A block is wanted that leads cooling water from two hose fittings at a case's rear up into a cold plate. If a fitting weeps, the drip must fall outside the case.

Datum: midway between the two port axes, on the fittings' sealing face; y runs into the case, mm.
- Fittings: G1/4, at x ±13, thread 10 long, bore 8, flange 25 across, sealed by a 14 x 1.5 O-ring on the face.
- Rear wall: from y 1 to 3.3, with a 21 mm opening round each port.
- Cold plate: its underside lies 9.65 above the port axes, from y 4.7 inward. It has 9 mm water holes at x ±13, y 46, and two 5 mm pins at x 0, y 12 and 28, standing 5.65 down. The block is brazed to it.
- Room: x ±40, y up to 60, 20 below the axes.

Inhibited water, 4 l/min, 6 bar. Quantity: 600 a year.

To drip outside, the sealing faces must stand outside the wall. The block therefore has two round bosses, 19 mm across and 4.5 mm long, that pass the 21 mm openings with 1 mm to spare all round. The body behind them stays 1.2 mm clear of the wall. The O-ring is 17 mm across and lies fully on the boss.

The sealing faces stand only 1 mm proud of the wall, and a drop is wider than that, so it could creep along the boss and through an open 1 mm gap. Once the wall is screwed fast and before the fittings' flanges hide it, that gap is therefore filled all round with silicone sealant, flush with the wall's outside, and the sealing faces are wiped clean. A weep then runs down the outside of the wall. The sealant is a neutral-curing one, as the acetic kind attacks aluminium. Whoever takes the wall off must cut it and fill the gap anew.

It is milled from 6061 bar, which brazes to the plate and ages afterwards. The body is 56 x 52.5 x 19.3 mm.

Each port is tapped 13 mm deep. A 9 mm bore runs on to 51 mm and meets an 8.5 mm riser at y 46. The riser's 56.7 mm² exceeds the fitting's 50.3 mm², so the block doesn't throttle the flow. Around the thread the boss keeps 2.9 mm of wall: 0.6 × 6.58 / 2.9 = 1.4 MPa.

Two 5.1 mm blind holes take the pins between the ports. All drilling and tapping comes before brazing, so no chips stay in the passage.

CAD program (CadQuery, mm):

```python
"""Port block. The origin lies between the ports, on their face. Here y points out of the case, against the brief's y; z points up to the cold plate."""

import cadquery as cq

L = 432
PORT_X, PORT_Z, PORT_PITCH = -29, 37, 26
BOSS_D, BOSS_L, PORT_CHAMFER = 19, 4.5, 14  # the ports stand through the wall, so that their seals lie outside the case; sealant fills the gap round them
PIPE = 13.16
PIPE_DRILL = 11.8
PLATE_T = 6
PLATE_Z = 47
PLATE_STOCK = 6.35
LAND_Z = PLATE_Z + PLATE_T - PLATE_STOCK  # the ends of the underside stay as rolled
PIN_L = 12
PIN_HOLE = 5.1
BLOCK_PINS = [(PORT_X, y) for y in (405, 421)]
BLOCK_W, BLOCK_L, BLOCK_H, BLOCK_Y = 56, 57, 2 * (LAND_Z - PORT_Z), L + 1
BORE, BORE_DEPTH, RISER, RISER_IN, PIPE_DEPTH, PIPE_DRILL_DEPTH = 9, 51, 8.5, 46, 13, 18


def drilled(d, depth):
    """The room of a blind hole with a 118 degree point, from z = 0 down."""
    return (
        cq.Workplane("XZ")
        .polyline([(0, 0), (0, -depth - 0.3 * d), (d / 2, -depth), (d / 2, 0)])
        .close()
        .revolve()
    )


block = cq.Workplane(origin=(0, -BLOCK_L, 0)).box(
    BLOCK_W, BLOCK_L - BOSS_L, BLOCK_H, centered=(True, False, True)
)
for _, y in BLOCK_PINS:
    block = block.cut(drilled(PIN_HOLE, PIN_L - PLATE_STOCK).translate((0, y - BLOCK_Y, BLOCK_H / 2)))

for x in (-PORT_PITCH / 2, PORT_PITCH / 2):
    block = (
        block.union(cq.Workplane("XZ", origin=(x, 0, 0)).circle(BOSS_D / 2).extrude(BOSS_L))
        .copyWorkplane(cq.Workplane("ZX", origin=(x, 0, 0)))
        .cskHole(PIPE, PORT_CHAMFER, 118, PIPE_DEPTH)
    )
    for d, depth in ((PIPE_DRILL, PIPE_DRILL_DEPTH), (BORE, BORE_DEPTH)):
        block = block.cut(drilled(d, depth).rotate((0, 0, 0), (1, 0, 0), -90).translate((x, 0, 0)))
    block = block.cut(drilled(RISER, BLOCK_H / 2).translate((x, -RISER_IN, BLOCK_H / 2)))

result = block
```
